- Holds a porcelain bushing that takes a 10 kV conductor through an earthed steel wall. Three per kiosk, 360 a year; the maker has no moulds or press dies.
- Wall: a 10 mm steel plate with a 96 mm hole for each bushing, at 250 mm pitch in a level row. Its front face is the datum. Two tapped M10 holes flank each 96 mm hole along the row, 70 mm from its centre.
- Bushing: 400 mm long, square to the wall. Its ground waist is 86 mm in diameter and runs from 31 mm behind the datum to 39 mm in front. The sheds on either side are 80 mm across.
- Live metal begins 204 mm in front of the datum; at least 120 mm of air must remain.
- Load: fuses ahead of the bushings cut a fault short. At the line's full 41 kA peak, neighbouring conductors would push with 2e-7 x 41 000² / 0.25 = 1.3 kN/m, so 0.54 kN over the bushing's length is the upper limit.
- The bushing and its holder go in as one unit, from the front.
- Dry and indoors.

Porcelain cannot be bolted, so the flange grips it by a cemented collar and takes the bolts itself. It is milled in one piece from 6061-T6 plate, which needs no tooling at 360 a year and no paint in a dry cell.

The bore is 86.2 mm. That leaves 0.1 mm all round the ground waist for cement, and lets the 80 mm sheds pass. The collar is 30 mm high, three times the bond length the 10 mm foot would give alone, and lies wholly on the waist. Its wall is about 11 mm thick. It ends 174 mm short of live metal.

The foot's 112 mm disc laps the 96 mm hole by 8 mm all round and so closes it. Two ears carry M10 bolts 140 mm apart, which share the 0.54 kN side load. Along the row a flange is 176 mm long, so neighbours at 250 mm stay 74 mm apart.

Radii of 12 mm where the ears meet the disc let an ordinary end mill run round the outline.

The model, in build123d:

```python
"""Wall flange."""

from build123d import *

WALL_BUSH_D = 86
WALL_FLANGE_T = 10
WALL_BOLTS = 140
WALL_COLLAR = (108, 30)
CLEAR = {5: 5.5, 6: 6.6, 8: 9, 10: 11, 12: 13.5, 16: 18.5, 20: 21, 30: 31}
Z = Vector(0, 0, 1)
SIDES = (-1, 1)
ON = (Align.CENTER, Align.CENTER, Align.MIN)


def drill(diameter, spots, axis=Z, depth=None):
    with Locations(*[Plane(Vector(spot), z_dir=axis) for spot in spots]):
        Hole(diameter / 2, depth)


with BuildPart() as part:
    with BuildSketch() as foot:
        SlotCenterToCenter(WALL_BOLTS, 36)
        Circle(WALL_COLLAR[0] / 2 + 2)
        fillet([v for v in foot.vertices() if abs(v.X) < WALL_BOLTS / 2 - 1], 12)
    extrude(amount=WALL_FLANGE_T)
    Cylinder(WALL_COLLAR[0] / 2, WALL_COLLAR[1], align=ON)
    Hole(WALL_BUSH_D / 2 + 0.1)
    drill(CLEAR[10], [(s * WALL_BOLTS / 2, 0) for s in SIDES])

result = part.part
```
